At the front of a robot's forearm, a hollow shaft must turn a second shaft at right angles, at equal speed. This gear sits on the hollow shaft's end.

Along its axis, from where the two axes cross:
- Mating gear: module 2.5, 28 teeth, face 10.
- Ball bearings 6908 (40 × 62 × 12) at 55 to 67 and 95 to 107, inner rings turning; a 1 mm shim lies ahead of the first. A lip seal for 40 runs at 113 to 120.
- Inside, a 6202 bearing (35 outside) sits at 41 to 52 and carries a separate 15 mm shaft.
- The hollow shaft reaches in to 72: a hexagon 23.94 across flats up to 92, then 27.98 round.
- Room: 78 diameter ahead of 54, and 56 between the bearings.

Load: 19 N m peak, reversing, up to 2,850 rpm, greased. Quantity: 1,200 a year.

Two shafts, three bearings and a seal meet here, so I make the gear and its journal one sleeve, 95 mm long with the teeth at one end. Nothing can then slip between teeth and bearings.

The teeth push the gear back. A 46 mm shoulder at 54 passes that thrust through the shim to the first bearing, and the shim's thickness sets the mesh. The journal, 40.01 mm once the hollow shaft is in, grips both inner rings and goes on to 122 as the seal's track. A circlip groove at 107.3 holds the second bearing.

Inside, a 34.98 bore takes the small bearing. A 27.95 bore grips the hollow shaft by 0.03 mm over a length of 30. That holds about 150 N m, so the grip carries the torque; the 24 mm hexagon, 0.06 mm loose, takes over only if the grip slips. The hexagon runs from 52 to 92, open at both ends, so it can be broached.

Material is 16MnCr5: turned, teeth milled, case hardened, ground. The teeth are straight, with a short addendum. Their root stress is about 70 MPa.

Four details of the journal come from what is fitted to it:
- The grip on the hollow shaft swells the journal by 0.015 mm. Ground to 40.01 all along, it would hold the second bearing 0.025 mm tight, not 0.01, and take most or all of its running clearance. So I grind it to 39.995 from 92 to 122, and the grip brings it to 40.01.
- The circlip has 0.1 mm of play in its groove. With the groove right behind the second bearing, at 107, it couldn't go in if the mesh needed a shim over 1.1 mm. At 107.3 the groove allows shims up to 1.4. With a 1 mm shim that leaves 0.4 mm between the second bearing and the circlip: thin shims fill it at assembly, or the gear could creep forward and bind the teeth.
- The seal's lip goes on over the journal's end, where a plain 0.5 mm chamfer could fold or cut it. So the last 3.5 mm taper down to 37 mm diameter. The lip runs near 115, clear of the taper.
- Grinding up to a plain corner at 54 would leave a radius there, and the shim would ride up on it. So a relief 1 mm wide and 0.3 mm deep is turned into the journal, under the shim.

The model, in CadQuery:

```python
"""Driving bevel gear."""

import math
import cadquery as cq

K5 = 0.01  # a turning journal stands so far over its bearing's bore
N7 = 0.02  # a turning seat, or a keyseat, is so much under size
G6 = 0.02  # a sliding journal is so much under size
CIRCLIP_40_GROOVE, CIRCLIP_40_SLOT = 37.5, 1.85  # DIN 471 on a shaft
SHIM = 1


def hub_bore(shaft):
    """A tight hub is twice its ground bore's tolerance under the shaft's size."""
    return shaft - next(tight for below, tight in ((18, 0.022), (30, 0.03), (80, 0.04), (180, 0.05)) if shaft < below)


MODULE, TEETH, WIDTH = 2.5, 28, 10
BEVEL_BACKLASH = 0.08  # off each gear's teeth
BEVEL_ADDENDUM, BEVEL_DEDENDUM = 0.8, 1.0
SMALL_BEVEL_BACK = 41
TUBE_SEAT = 28
TUBE_FLATS = 24
B6202_OUTSIDE, B6202_WIDTH = 35, 11
B6908_BORE, B6908_WIDTH = 40, 12

EDGE = 0.5  # chamfer on every turned edge
PRESSURE_ANGLE = math.radians(20)


def half_tooth(module, teeth, radius, backlash):
    """Half the angle, in radians, that an involute tooth spans at a radius."""
    pitch = module * teeth / 2
    roll = math.acos(min(pitch * math.cos(PRESSURE_ANGLE) / radius, 1))
    return (math.pi * module / 2 - backlash) / (2 * pitch) + math.tan(PRESSURE_ANGLE) - PRESSURE_ANGLE - math.tan(roll) + roll


ADAPTER_BEARINGS, DRIVING_HEX, DRIVING_END = (55, 95), (SMALL_BEVEL_BACK + B6202_WIDTH, 92), 122
DRIVING_CIRCLIP = ADAPTER_BEARINGS[1] + B6908_WIDTH + 0.3  # lets the shim at the shoulder be thicker; thin shims fill what is left
RELIEF = 0.3  # depth of the grinding relief under the shim
SWELL = 0.015  # the grip on the hollow shaft widens the journal by so much
TOE = 1 - WIDTH / (MODULE * TEETH / math.sqrt(2))


def on_cone(height, share):
    """Radius and z at a height over the pitch cone (in modules), at a share of the way from the apex to the heel."""
    pitch, lift = MODULE * TEETH / 2, height * MODULE / math.sqrt(2)
    return share * (pitch + lift), share * (pitch - lift)


def mitre_flank(height, side=1):
    """A point at the heel on the flank of the gap that lies on +x; the tooth form is that of the back cone."""
    teeth = TEETH * math.sqrt(2)
    radius = MODULE * (teeth / 2 + height)
    r, z = on_cone(height, 1)
    half_gap = radius * (math.pi / teeth - half_tooth(MODULE, teeth, radius, BEVEL_BACKLASH))
    angle = side * half_gap / r
    return cq.Vector(r * math.cos(angle), r * math.sin(angle), z)


def tooth_space():
    """The gap between two teeth, on +x."""
    sections = []
    for share in (TOE - 0.2, 1.1):
        a, b = ([mitre_flank(h, s) * share for h in (-BEVEL_DEDENDUM, 0, 1)] for s in (1, -1))
        sections.append(cq.Wire.assembleEdges([
            cq.Edge.makeThreePointArc(*a),
            cq.Edge.makeLine(a[2], b[2]),
            cq.Edge.makeThreePointArc(*b[::-1]),
            cq.Edge.makeLine(b[0], a[0]),
        ]))
    return cq.Solid.makeLoft(sections, True)


def make_driving_bevel_gear():
    front = on_cone(BEVEL_ADDENDUM, TOE)
    back = on_cone(-1.6, 1)
    collar = 46 / 2
    journal = (B6908_BORE + K5) / 2
    relief = journal - RELIEF
    end = journal - SWELL / 2
    groove = CIRCLIP_40_GROOVE / 2
    bearing_seat = (B6202_OUTSIDE - N7) / 2
    tube_seat = hub_bore(TUBE_SEAT - G6) / 2
    tube_bore = (TUBE_FLATS - 1) / 2

    outside = [
        front,
        on_cone(BEVEL_ADDENDUM, 1),
        back,
        (collar, back[1]),
        (collar, ADAPTER_BEARINGS[0] - SHIM - EDGE),
        (collar - EDGE, ADAPTER_BEARINGS[0] - SHIM),
        (relief, ADAPTER_BEARINGS[0] - SHIM),
        (relief, ADAPTER_BEARINGS[0]),
        (journal, ADAPTER_BEARINGS[0]),
        (journal, DRIVING_HEX[1]),
        (end, DRIVING_HEX[1]),
        (end, DRIVING_CIRCLIP),
        (groove, DRIVING_CIRCLIP),
        (groove, DRIVING_CIRCLIP + CIRCLIP_40_SLOT),
        (end, DRIVING_CIRCLIP + CIRCLIP_40_SLOT),
        (end, DRIVING_END - (end - 18.5) * 7 / 3),  # taper for the seal's lip: 3.5 long, down to 37
        (18.5, DRIVING_END),
    ]
    inside = [
        (tube_seat + EDGE, DRIVING_END),
        (tube_seat, DRIVING_END - EDGE),
        (tube_seat, DRIVING_HEX[1]),
        (tube_bore, DRIVING_HEX[1]),
        (tube_bore, DRIVING_HEX[0]),
        (bearing_seat, DRIVING_HEX[0]),
        (bearing_seat, front[1] + EDGE),
        (bearing_seat + EDGE, front[1]),
    ]
    blank = cq.Workplane("XZ").polyline(outside + inside).close().revolve(360, (0, 0, 0), (0, 1, 0))

    hexagon = (
        cq.Workplane("XY", origin=(0, 0, DRIVING_HEX[0]))
        .polygon(6, TUBE_FLATS / math.cos(math.pi / 6))
        .extrude(DRIVING_HEX[1] - DRIVING_HEX[0])
    )

    space = tooth_space()
    spaces = cq.Workplane("XY").polarArray(0, 180 / TEETH, 360, TEETH).eachpoint(lambda loc: space.moved(loc))
    return blank.cut(hexagon).cut(spaces)


result = make_driving_bevel_gear()
```
